We need 3,000 housings a year for a vacuum pump's rear, to enclose motor and mains wiring, shed part of some 40 W of loss in rooms up to 40 °C, and pass 150 N from handle to hub. In mm from the shaft axis at the hub's rear face, the hub (122 across) has M4 threads 36 to each side, 38 up and down, and a motor bell 77 across and 47.4 long, with three evenly spaced ears at its foot, 10 wide and out to 48, one straight up; a cover 132.6 wide ends there with screw bosses 59.5 to each side, 69 up and 67 down, and the handle's M4 legs stand 40 to each side, 4 ahead, 58 up. A lid with M3 screws 45.5 to each side, 72.5 up and 81.5 down, brings electronics 36 deep from 4 to 60 up, and below them a circuit board on 6 mm posts; one side takes a C14 inlet (cutout 47.5 × 27.5, panel 2) and an hour meter (34 × 16), and fan air arrives under the hub.

Heat and the handle's pull ask for metal, so this is an A380 die casting, open at the rear for the core, with 2.5 mm walls and a 3.5 mm front.

The bell takes 47.4 mm and the electronics 36 mm. A length of 102 mm leaves 18.6 mm between them for plugs and leads. The inlet sits below the bell and the meter above it, so both can reach inward. At the inlet the wall is thinned to 2 mm for its snaps.

The handle stands on two lugs, 12 × 5 mm, close to the hub's face. Each sees 75 × 4/(12 × 5²/6) = 6 MPa at its root.

The front window reaches 77 mm below the axis, 16 mm past the hub, and lets the air in. It leaves through slots behind the handle, holes between the side fins and vents in the lid. Ten fins 14.5 mm high add about 290 cm² of surface.

The front flange clamps the cover. Inside, the corners are filled by 9.5 mm, which leaves at least 1.1 mm of metal round the lid's M3 threads.

The model, in CadQuery:

```python
"""Drive housing.

x runs rearward from the hub's rear face, z upward from 97 below the shaft's axis.
FACE_X, HUB_X, CASE_X, COVER_X and HANDLE_X count from a point 195 further ahead.
"""

import math
import cadquery as cq

AXIS_Z = 97
DRAFT = 1


def corners(x, y):
    return [(x, y), (-x, y), (-x, -y), (x, -y)]


def circle_of(radius, count, start=0):
    return [(radius * math.cos(a), radius * math.sin(a)) for k in range(count) for a in [math.radians(start + 360 * k / count)]]


def slope(degrees):
    return math.tan(math.radians(degrees))


FACE_X = 83
FRAME_L = 102
HUB_T = 10
BELL_D = 77
BELL_EAR = 10
BELL_SCREWS, CASE_SCREWS = circle_of(43, 3, 90), corners(36, 38)
HUB_X = FACE_X + FRAME_L
CASE_X = HUB_X + HUB_T
COVER_X = 98.5
COVER_W = 136
COVER_Z = (23.5, 172.5)
COVER_R = 8
COVER_DRAFT = 1
COVER_SCREWS = [(y, z) for y in (59.5, -59.5) for z in (166, 30)]
COVER_L = CASE_X - COVER_X
CASE_L, CASE_W, CASE_Z, CASE_R, CASE_WALL, CASE_FRONT, GUSSET, CORNER_IN, CASE_SPLIT = 102, 97, (12.5, 172.5), 8, 2.5, 3.5, 9.5, 4.8, 46
FINS, FIN_Z, FIN_PITCH, FIN_OUT, FIN_ROOT, FIN_VENTS, VENT_D = 10, 99, 8.8, 14.5, 2.6, (74.5, 82.5), 3.5
RIBS, RIB_PITCH, RIB_RUN, RIB_W, RIB_H = 8, 9.6, (21, 97), 4.5, 2
HOLLOW_W, HOLLOW_Z, HOLLOW_X, LOUVRES, LOUVRE_PITCH, LOUVRE = 85, 155, (12, 19), 11, 6.6, (9, 2.6)
METER_AT, METER_SIZE, METER_SCREWS = (47, 151), (34, 16), 45
IEC_AT, IEC_SIZE, IEC_CUT, IEC_PANEL = (49, 39), (51.5, 31), (47.5, 27.5), 2
EARTH_POINTS = [(34, 30), (-34, 30), (-20, 142)]  # one each for inlet, power supply and rear cover
EARTH_H = 8
AIR_WINDOW = (50, 42, 41)
GROW = CASE_L * slope(DRAFT)
LID_SCREWS = [(s * (CASE_W / 2 + GROW - CORNER_IN), z) for s in (1, -1) for z in (CASE_Z[0] - GROW + CORNER_IN, CASE_Z[1] + GROW - CORNER_IN)]
NEAR_WALL = cq.Plane(origin=(0, -CASE_W / 2, 0), xDir=(1, -slope(DRAFT), 0), normal=(-slope(DRAFT), -1, 0))
HANDLE_X = 191
HANDLE_SPAN = 80
HANDLE_LUG = (12, 5)
FLOOR_MOUNT = (28, 22)
WALL_MOUNT = (34, 60)
MOUNT_S = 19
BEAD_D, BEAD_L, BEAD_SUNK = 5, 44, 1
BEADS = [at for side in ((MOUNT_S + BEAD_D) / 2, -(MOUNT_S + BEAD_D) / 2)
         for at in ((FLOOR_MOUNT[1] + side, CASE_Z[0] + CASE_WALL - BEAD_SUNK), (CASE_W / 2 - CASE_WALL + BEAD_SUNK, WALL_MOUNT[1] + side))]


def tapped(d, pitch, depth, spare=2):
    """A blind tapped hole, down from z = 0."""
    core = d - pitch
    profile = [(0, 0), (d, 0), (d, -depth), (core, -depth), (core, -depth - spare), (0, -depth - spare - core / 2 * slope(20))]
    return cq.Workplane("XZ").polyline([(w / 2, z) for w, z in profile]).close().revolve(360, (0, 0, 0), (0, 1, 0))


def across(x, z=0):
    """A workplane across the x axis, centred at height z."""
    return cq.Workplane("YZ", origin=(x, 0, z))


def near_wall(offset):
    return cq.Workplane(NEAR_WALL).workplane(offset=offset)


def rounded(width, height, radius, at=(0, 0)):
    """A sketch of a rectangle with round corners."""
    return cq.Sketch().rect(width, height).vertices().fillet(radius).moved(cq.Location((at[0], at[1], 0)))


def pins(places, x, d, length, angle):
    """Drafted pins along x, from the plane x."""
    return across(x).pushPoints(places).circle(d / 2).extrude(length, taper=angle)


def drafted_box(width, heights, radius, x, length, angle):
    """A box with round edges along x, from the plane x."""
    end = rounded(width, heights[1] - heights[0], radius)
    return across(x, sum(heights) / 2).placeSketch(end).extrude(length, taper=angle)


def hollow_profile(wall):
    """Side view of the hollow behind the handle, or of what lies one wall under it."""
    (foot, head), top = HOLLOW_X, CASE_Z[1]
    lean, shift = (head - foot) / (top - HOLLOW_Z), wall * 1.07
    return cq.Workplane("XZ").polyline([
        (-1, HOLLOW_Z - wall - 0.1 * (wall > 0)),
        (foot + shift - lean * wall, HOLLOW_Z - wall + 0.5),
        (head + shift + 6 * lean, top + 6),
        (-1, top + 6),
    ]).close()


def behind_flange(side):
    """What lies behind one ear of the housing's flange, whose back has draft."""
    points = [(CASE_FRONT + 0.4, CASE_SPLIT), (CASE_FRONT - 0.6, 100), (CASE_L, 100), (CASE_L, CASE_SPLIT)]
    return cq.Workplane("XY", origin=(0, 0, -AXIS_Z)).polyline([(x, side * y) for x, y in points]).close().extrude(4 * AXIS_Z)


def outside():
    """Flange and case, with fins, ribs and the shelves for the handle."""
    high, shrink = CASE_Z[1], COVER_L * slope(COVER_DRAFT)
    fins = (
        near_wall(-0.5)
        .center(CASE_L / 2 + 2, FIN_Z)
        .rarray(1, FIN_PITCH, 1, FINS)
        .rect(CASE_L, FIN_ROOT)
        .extrude(FIN_OUT + 0.5, taper=1.8)
    )
    body = (
        drafted_box(COVER_W - 2 * shrink, (COVER_Z[0] + shrink, COVER_Z[1] - shrink), COVER_R - shrink, 0, CASE_FRONT + 2, -1)
        .cut(behind_flange(1))
        .cut(behind_flange(-1))
        .union(drafted_box(CASE_W, CASE_Z, CASE_R, 0, CASE_L, -DRAFT))
        .union(fins)
        .cut(across(CASE_L, FIN_Z).rect(300, 300).extrude(50))
    )
    body = body.edges().filter(
        lambda e: e.Length() > CASE_L - 5
        and abs(NEAR_WALL.toLocalCoords(e.Center()).z) < 0.01
        and abs(e.Center().z - FIN_Z) < 45
    ).fillet(0.6)
    ribs = (
        cq.Workplane(cq.Plane(origin=(0, 0, high - 0.5), xDir=(1, 0, slope(DRAFT)), normal=(-slope(DRAFT), 0, 1)))
        .center(sum(RIB_RUN) / 2, 0)
        .rarray(1, RIB_PITCH, 1, RIBS)
        .slot2D(RIB_RUN[1] - RIB_RUN[0], RIB_W)
        .extrude(RIB_H + 0.5, taper=25)
    )
    shelves = (
        across(0, HOLLOW_Z - HANDLE_LUG[1] / 2)
        .placeSketch(*[rounded(*HANDLE_LUG, 1, (s * HANDLE_SPAN / 2, 0)) for s in (1, -1)])
        .extrude(HANDLE_X - CASE_X - 5, taper=0.5)
    )
    return body.union(ribs).union(shelves)


def room():
    """The room inside the case."""
    low, high = CASE_Z
    widen = 2 * CASE_FRONT * slope(DRAFT)
    section = (
        cq.Sketch()
        .rect(CASE_W - 2 * CASE_WALL + widen, high - low - 2 * CASE_WALL + widen)
        .vertices().chamfer(GUSSET)
        .reset()
        .vertices().fillet(3)
        .reset()
    )
    return (
        across(CASE_FRONT, (low + high) / 2)
        .placeSketch(section)
        .extrude(CASE_L - CASE_FRONT, taper=-DRAFT)
        .cut(hollow_profile(CASE_WALL).extrude(CASE_W, both=True))
        .cut(pins(EARTH_POINTS, EARTH_H, 9, -EARTH_H, -3))
        .cut(pins(BEADS, 0, BEAD_D, BEAD_L, DRAFT))
    )


def openings():
    """Openings from the front."""
    hollow = (
        hollow_profile(0)
        .extrude(CASE_W, both=True)
        .intersect(drafted_box(HOLLOW_W, (HOLLOW_Z - 10, CASE_Z[1] + 10), 1, -1, 30, 1.5))
    )
    louvres = (
        across(HOLLOW_X[0] - 1, HOLLOW_Z + 2 + LOUVRE[0] / 2)
        .rarray(LOUVRE_PITCH, 1, LOUVRES, 1)
        .slot2D(*LOUVRE, 90)
        .extrude(10, taper=2)
    )
    # for the end bell and the cooling air
    window = across(-0.5, AXIS_Z).circle(BELL_D / 2 + 2).extrude(CASE_FRONT + 1, taper=3)
    for x, y in BELL_SCREWS:
        ear = (
            across(-0.5, AXIS_Z)
            .pushPoints([(0.8 * x, 0.8 * y)])
            .slot2D(0.4 * math.hypot(x, y) + BELL_EAR + 2, BELL_EAR + 2, math.degrees(math.atan2(y, x)))
            .extrude(CASE_FRONT + 1, taper=3)
        )
        window = window.union(ear)
    air = (
        across(-0.5, AIR_WINDOW[2] + 5)
        .placeSketch(rounded(AIR_WINDOW[0], AIR_WINDOW[1] + 10, 5))
        .extrude(CASE_FRONT + 1, taper=3)
    )
    screws = pins(COVER_SCREWS + [(y, AXIS_Z + z) for y, z in CASE_SCREWS], -0.5, 5, CASE_FRONT + 1.5, 2)
    return hollow.union(louvres).union(window.union(air)).union(screws)


def windows():
    """Windows in the finned wall."""
    inside, through = -CASE_WALL - 0.5, CASE_WALL + 1
    cutouts = (
        near_wall(inside)
        .placeSketch(
            rounded(METER_SIZE[0] + 0.4, METER_SIZE[1] + 0.4, 0.8, METER_AT),
            rounded(*IEC_CUT, 2, IEC_AT),
        )
        .extrude(through, taper=-2.5)
    )
    meter_screws = (
        near_wall(inside)
        .center(*METER_AT)
        .rarray(METER_SCREWS, 1, 2, 1)
        .circle(3.4 / 2)
        .extrude(through, taper=-2.5)
    )
    vents = (
        near_wall(inside)
        .center(sum(FIN_VENTS) / 2, FIN_Z)
        .rarray(FIN_VENTS[1] - FIN_VENTS[0], FIN_PITCH, 2, FINS - 1)
        .circle(VENT_D / 2)
        .extrude(through, taper=-2.5)
    )
    recess = (  # thins the wall for the module's snaps
        near_wall(IEC_PANEL - CASE_WALL)
        .placeSketch(rounded(IEC_SIZE[0] + 0.4, IEC_SIZE[1] + 0.4, 3.2, IEC_AT))
        .extrude(1, taper=-2.5)
    )
    return cutouts.union(meter_screws).union(vents).union(recess)


housing = outside().cut(room()).cut(openings()).cut(windows())
lid_screw = tapped(3, 0.5, 7.5, 1.5).rotate((0, 0, 0), (0, 1, 0), 90)
for y, z in LID_SCREWS:
    housing = housing.cut(lid_screw.translate((CASE_L, y, z)))
housing = housing.cut(across(EARTH_H).pushPoints(EARTH_POINTS).circle(4 / 2).extrude(-EARTH_H - 1))  # tapped M4
housing = housing.cut(
    cq.Workplane("XY", origin=(HANDLE_X - CASE_X, 0, HOLLOW_Z + 1))
    .pushPoints([(0, s * HANDLE_SPAN / 2) for s in (1, -1)])
    .circle(4.5 / 2)
    .extrude(-HANDLE_LUG[1] - 2)
)

result = housing
```
